Where the coils of a motor winding cross outside the iron, neighbours of different phases lie side by side with up to 325 V between them. This piece separates one such pair. It lies against the inner face of the outer end turn, a curve of 33.5 mm radius. The copper there is 14 mm high, and the two coils overlap along about 34 mm of the curve.

The winding may reach 130 °C. It is laced with tape and soaked in varnish after this piece goes in, endwise, between finished coils. The nearest metal part is 3 mm beyond the copper. 18,000 a year are required.

Enamel on two wires that rub together isn't enough between phases, so a separate sheet goes between them. I die cut it from 0.25 mm PET film of the grade rated for 155 °C, thin enough to slip between coils that are already in place.

The film is a plain rectangle, 19 mm high and about 40 mm long. It stands 2.5 mm past the copper above and below, and about as much at each end, so a spark has to go round an edge and not straight across. The 2.5 mm also stays inside the 3 mm to the nearest metal.

It is curved hot to the end turn's radius, over 68°. A flat piece would spring away from the copper and could shift before lacing. Tape then holds its edges and varnish bonds it.

The model, in OpenSCAD:

```openscad
// Phase barrier.

$fn = 360;

SLOTS = 18;
FILM = 0.25;
SLOT_PITCH = 360 / SLOTS;
COIL_SPAN = 3 * SLOT_PITCH;
TURN_H = 14;
TURN_W = 7.2;
// each end turn winds inward under the next
TURN_OUT = 44.5;
TURN_MID = 38.2;
TURN_IN = 32;
BARRIER_ANGLE = 68;
BARRIER_LAP = 2.5;

function polar(radius, angle) = radius * [cos(angle), sin(angle)];

// radius of the circle through three points
function arc_radius(a, b, c) =
    norm(b - a) * norm(c - b) * norm(a - c) / (2 * abs(cross(b - a, c - a)));

TURN_ARC_R = arc_radius(polar(TURN_OUT, 0), polar(TURN_MID, COIL_SPAN / 2), polar(TURN_IN, COIL_SPAN));
BARRIER_R = TURN_ARC_R - TURN_W / 2 - FILM;

module barrier() {
    rotate_extrude(angle = BARRIER_ANGLE)
        translate([BARRIER_R, -BARRIER_LAP])
            square([FILM, TURN_H + 2 * BARRIER_LAP]);
}

barrier();
```
